The output of a servo, 30,000 a year, takes 7.1 N·m from a 13-tooth pinion (module 0.7, +0.4 shift, 17.07 mm away) to a horn that is also pulled sideways with 226 N. Heights run from the underside of the lower 8 x 16 x 4 mm bearing, whose inner ring sits on a fixed spigot: the pinion's teeth span 2.3 to 9.5, a 24.6 mm wheel turns on the pinion's axis from 9.5 to 13.0, an equal upper bearing, held in the housing, sits from 13.7 to 17.7 on a 0.2 mm shim, an O-ring seals the shaft just above it, and the horn's 15-tooth, 7.6 mm spline with its M3 screw ends at 25.6. From 4.3 up, a plastic coupler 8 mm long must turn with it to drive a position sensor, and housing lugs from 9.4 up, 9.6 mm off the axis, must stop it just past each end of its travel, which is 90° to either side of the direction away from the pinion.

Spline, shaft, wheel and stop in one piece leave no joint to slip at 7.1 N·m. Cut from bar, most of that bar would be chips, so at this number I metal-injection-mould it in 16MnCr5, then tap it, harden it and grind the seats.

The wheel has 35 teeth of module 0.7. At a 12.4 mm radius they see 570 N, and on a 6.5 mm face about 360 MPa, so the teeth are carburised.

The lower bearing's outer ring is pressed into a seat that starts in a 19.5 mm skirt under the wheel, which keeps the bearings far apart. Above the wheel the shaft is 9 mm across: the neighbouring wheel comes within 4.77 mm of the axis. The upper seat is 7.99 mm, so its ring slides on over the spline.

A flatted socket, 6 mm across and 5 mm over the flats, keys the coupler. The stop is a stud 5 x 3.2 mm with round ends, 4.1 mm high.

CAD program (CadQuery, mm):

```python
"""Output gear. Origin: on the underside of the wheel."""

import math
import cadquery as cq

DRAFT = 1
CORE_DRAFT = 0.6
OUTPUT_WHEEL = (0.7, 35, 0, 0.02)
PRESSURE_ANGLE = 20
LEAD_IN = 0.3
SPLINE_TEETH, SPLINE_D, SPLINE_ROOT, SPLINE_TOP = 15, 7.6, 6, 62.3
OUTPUT_Z, OUTPUT_FACE, SHOULDER_D, SKIRT_D = 39.1, 6.5, 9, 19.5
BEARING_BORE = 8
BEARING_D = 16
BEARING_W = 4
OUTER_RING_BORE = 14
LOWER_BEARING_Z, UPPER_BEARING_Z, BEARING_RELIEF = 36.7, 50.4, 0.3
GEAR_SEAT_D = BEARING_D - 0.005
JOURNAL_D = BEARING_BORE - 0.01
SHIM_T = 0.2
GLAND_H = 1.2
SPLINE_Z = UPPER_BEARING_Z + BEARING_W + BEARING_RELIEF + GLAND_H
HORN_THREAD, HORN_TAP_DRILL, THREAD_DEPTH, DRILL_DEPTH = 3, 2.5, 7.5, 10  # M3
STOP_R, STOP_L, STOP_W, STOP_H = 9.6, 5, 3.2, 4.1  # the stud on the wheel's face
COUPLER_Z = LOWER_BEARING_Z + BEARING_W + BEARING_RELIEF
COUPLER_D = 6
COUPLER_FLATS = 5
COUPLER_L = 8


def tan(degrees):
    return math.tan(math.radians(degrees))


def polar(r, degrees):
    return r * math.cos(math.radians(degrees)), r * math.sin(math.radians(degrees))


def level(z):
    return cq.Workplane("XY", origin=(0, 0, z))


def turned(outline):
    """Revolves an outline of (radius, z) about the z axis."""
    return cq.Workplane("XZ").polyline(outline).close().revolve(360, (0, 0, 0), (0, 1, 0))


def tip_d(gear):
    module, teeth, shift, _ = gear
    return module * (teeth + 2 + 2 * shift)


def root_d(gear):
    module, teeth, shift, _ = gear
    return module * (teeth - 2.5 + 2 * shift)


def half_tooth(gear, r):
    """Half the angle that an involute tooth spans at the radius r."""
    module, teeth, shift, thinned = gear
    alpha = math.radians(PRESSURE_ANGLE)
    base = module * teeth / 2 * math.cos(alpha)
    roll = math.acos(base / max(r, base))
    thick = module * (math.pi / 2 + 2 * shift * math.tan(alpha)) - thinned
    return math.degrees(thick / (module * teeth) + math.tan(alpha) - alpha - math.tan(roll) + roll)


def gear_outline(gear):
    """Involute teeth with round roots, the first tooth on +x."""
    teeth, tip, root = gear[1], tip_d(gear) / 2, root_d(gear) / 2
    foot = root + gear[0] / 4
    radii = [foot + (tip - foot) * k / 4 for k in range(5)]
    outline = cq.Workplane("XY").moveTo(*polar(foot, -half_tooth(gear, foot)))
    for at in (360 / teeth * k for k in range(teeth)):
        rising, falling = ([polar(r, at + side * half_tooth(gear, r)) for r in radii] for side in (-1, 1))
        outline = (
            outline.spline(rising[1:], includeCurrent=True)
            .threePointArc(polar(tip, at), falling[-1])
            .spline(falling[-2::-1], includeCurrent=True)
            .threePointArc(polar(root, at + 180 / teeth), polar(foot, at + 360 / teeth - half_tooth(gear, foot)))
        )
    return outline.close()


def spline_points():
    tip, root = SPLINE_D / 2, SPLINE_ROOT / 2
    flank = ((root, -8.5), (tip - 0.15, -4.5), (tip, -2.5), (tip, 2.5), (tip - 0.15, 4.5), (root, 8.5))
    return [polar(r, 360 / SPLINE_TEETH * k + a) for k in range(SPLINE_TEETH) for r, a in flank]


skirt, socket, seat, neck, top = (z - OUTPUT_Z for z in (LOWER_BEARING_Z, COUPLER_Z, UPPER_BEARING_Z - SHIM_T, SPLINE_Z, SPLINE_TOP))

wheel = gear_outline(OUTPUT_WHEEL).extrude(OUTPUT_FACE)
shaft = turned([
    (0, OUTPUT_FACE),
    (SHOULDER_D / 2 + 0.3, OUTPUT_FACE),
    (SHOULDER_D / 2 + 0.05, OUTPUT_FACE + 0.15),
    (SHOULDER_D / 2, seat),
    (JOURNAL_D / 2, seat),
    (JOURNAL_D / 2, neck - 0.2),
    (SPLINE_D / 2, neck + 0.1),
    (0, neck + 0.1),
])
spline = (
    level(neck).polyline(spline_points()).close().extrude(top - neck)
    .cut(turned([(SPLINE_D / 2 - 0.4, top), (SPLINE_D / 2 + 0.1, top - 0.5), (SPLINE_D / 2 + 0.1, top)]))
)

# stop stud
stud = (
    cq.Workplane("XY", origin=(STOP_R, 0, OUTPUT_FACE))
    .slot2D(STOP_L, STOP_W, 90)
    .extrude(STOP_H, taper=CORE_DRAFT)
)

# underside: skirt with the seat of the lower bearing, socket of the coupler
skirt_ring = turned([(0, skirt), (SKIRT_D / 2, skirt), (SKIRT_D / 2 - skirt * tan(DRAFT), 0), (0, 0)])
bearing_seat = turned([
    (0, skirt),
    (GEAR_SEAT_D / 2 + LEAD_IN, skirt),
    (GEAR_SEAT_D / 2, skirt + LEAD_IN),
    (GEAR_SEAT_D / 2, skirt + BEARING_W),
    (OUTER_RING_BORE / 2, skirt + BEARING_W),
    (OUTER_RING_BORE / 2, socket),
    (0, socket),
])
coupler_socket = (
    level(socket).circle(COUPLER_D / 2).extrude(COUPLER_L)
    .intersect(level(socket).rect(COUPLER_FLATS, COUPLER_D + 1).extrude(COUPLER_L))
)

# thread for the horn screw
thread = turned([
    (0, top),
    (HORN_THREAD / 2 + 0.3, top),
    (HORN_THREAD / 2, top - 0.3),
    (HORN_THREAD / 2, top - THREAD_DEPTH),
    (HORN_TAP_DRILL / 2, top - THREAD_DEPTH),
    (HORN_TAP_DRILL / 2, top - DRILL_DEPTH),
    (0, top - DRILL_DEPTH - HORN_TAP_DRILL / 2 / tan(59)),
])

result = (
    wheel.union(shaft)
    .union(spline)
    .union(stud)
    .union(skirt_ring)
    .cut(bearing_seat)
    .cut(coupler_socket)
    .cut(thread)
)
```
